An electric cylinder lifts the head of a grinding robot. It is pinned at both ends, and the same pin should fit both. Rated force is 10 kN, peak 15 kN, reversing many times an hour while the joint swings about 10 degrees.

From the middle of the joint outward, each way:
- Rod end: the rod's eye reaches 20.5 mm; a lug runs from 21 to 36 mm.
- Far end: a 20 mm thick eye reaches 10 mm; the cylinder's fork runs from 10.5 to 36 mm.

All bores are 20 to 20.05 mm. The pin is kept in place at each side by a standard 20 × 1.2 external circlip, over 2 mm of shim rings. It must come out in the field, after years in concrete dust. Quantity: 200 a year.

Both joints are 72 mm wide, so one pin does for both. At the 15 kN peak, each of two shear planes sees 7.5 kN / 313 mm² = 24 MPa. Bending rules: with the loads taken at the middles of lug and half eye, 18.25 mm apart, the moment is 137 N m, or 176 MPa in a 19.95 mm pin. That holds at either end, since the arms happen to be equal. I choose 42CrMo4 for margin under a load that reverses.

The pin is turned and ground to 19.95 mm, which slides into 20 mm bores by hand. Zinc plating helps it come out again.

The grooves are 1.3 mm wide and 19 mm in diameter, and start 38.2 mm from the middle, just outside joint and shims. Beyond each groove 4 mm of full diameter backs the clip, and a 0.5 mm chamfer ends the pin. That makes 88 mm overall.

The model, in CadQuery:

```python
"""Cylinder pin."""

import cadquery as cq

RAM_PIN_OUT = (-44, [(19.95, -39.5), (19, -38.2), (19.95, 38.2), (19, 39.5), (19.95, 44)])  # grooves to DIN 471

edge = 0.5

start, rows = RAM_PIN_OUT
points = [(0, start)]
for d, z in rows:
    points += [(d / 2, start), (d / 2, z)]
    start = z
points.append((0, start))

result = (
    cq.Workplane("XZ")
    .polyline(points)
    .close()
    .revolve(360, (0, 0, 0), (0, 1, 0))
    .faces("<Z or >Z")
    .edges()
    .chamfer(edge)
)
```
